- Joins a wheel motor to its planetary gear and closes the gear's inner end.
- Datum: the motor's mounting face, z = 0, gears toward +z.
- Motor: 42 mm across, 56 long, 455 g; pilot 16 mm across and 2 high; four M3 threads on radius 12.5 at 0, 90, 180 and 270 degrees; peak torque about 0.31 N m.
- Ring gear: face at z = 4, 58 mm outside, tooth tips on 41.8 mm.
- Four 2.9 mm screws with 5.5 mm heads come from the motor's side, on radius 25.6 at 45, 135, 225 and 315 degrees. Two 3 mm pins pass on the same radius at 0 and 180.
- Three planets turn from z = 4.5 outward and sweep across the motor's screws.
- The sun pinion, 8.8 mm across, starts at z = 4.2 on the axis.
- Grease on one side, motor warmth on the other.
- 60,000 a year.

The planets sweep right over the motor's screws, and that settles the shape. The screws are countersunk, with their heads 0.1 mm below the inner face, and the planets run another 0.1 mm away. About 2.5 mm of plastic stays under each cone. The load there is small: 0.31 / (4 x 0.0125) = 6 N per screw.

I mould it in PA6-GF30, which is stiff, stands the warmth and brings every hole out of the tool.

The plate is 4 mm thick and 58 mm across, like the ring gear. A spigot of 41.6 mm, 0.4 high, centres it on the ring's tooth tips. On the other side a recess of 16.1 mm, 2.2 deep, takes the motor's pilot, so motor and gear share one axis. A 10 mm hole clears the sun pinion. The screw holes are 3.2 mm, and the pin holes, at 3.05, are closer.

The model, in CadQuery:

```python
"""Motor flange. The motor's mounting face, z = 0 in the brief, lies at z = 112 here; the gears are toward +z."""

import math
import cadquery as cq

DRAFT = 1  # degrees, on moulded walls
BOARD_SCREW = dict(d=2.9, length=9.5, pilot=2.3, clear=3.2, boss=6)
MOTOR_FACE = 112
RING_FROM = 116
RING_OD, TIE_SCREWS, MOTOR_SCREWS = 58, (25.6, 4, 45), (12.5, 4, 0)
RING_PINS = (TIE_SCREWS[0], 2, 0)
RING_PIN = (3, 36)


def lean(height, draft=DRAFT):
    return abs(height) * math.tan(math.radians(draft))


def polar(radius, angle):
    return radius * math.cos(math.radians(angle)), radius * math.sin(math.radians(angle))


def ring_of(radius, count, start=0):
    return [polar(radius, start + k * 360 / count) for k in range(count)]


plate = (
    cq.Workplane("XZ")
    .polyline([
        (10 / 2, MOTOR_FACE + 2.2),
        (16.1 / 2, MOTOR_FACE + 2.2),
        (16.1 / 2, MOTOR_FACE),
        (RING_OD / 2 - lean(RING_FROM - MOTOR_FACE), MOTOR_FACE),
        (RING_OD / 2, RING_FROM),
        (41.6 / 2, RING_FROM),
        (41.6 / 2, RING_FROM + 0.4),  # the spigot enters the ring gear
        (10 / 2, RING_FROM + 0.4),
    ])
    .close()
    .revolve(360, (0, 0), (0, 1))
)

plate = (
    plate.copyWorkplane(cq.Workplane("XY", origin=(0, 0, RING_FROM)))
    .pushPoints(ring_of(*TIE_SCREWS))
    .hole(BOARD_SCREW["clear"])
    .pushPoints(ring_of(*RING_PINS))
    .hole(RING_PIN[0] + 0.05)
)

# motor screws, their heads sunk just below the spigot's face
plate = (
    plate.copyWorkplane(cq.Workplane("XY", origin=(0, 0, RING_FROM + 0.3)))
    .pushPoints(ring_of(*MOTOR_SCREWS))
    .cskHole(2 * 1.6, 2 * 3.36, 90)
)
heads = (
    cq.Workplane("XY", origin=(0, 0, RING_FROM + 0.3))
    .pushPoints(ring_of(*MOTOR_SCREWS))
    .circle(3.36)
    .extrude(1)
)

result = plate.cut(heads)
```
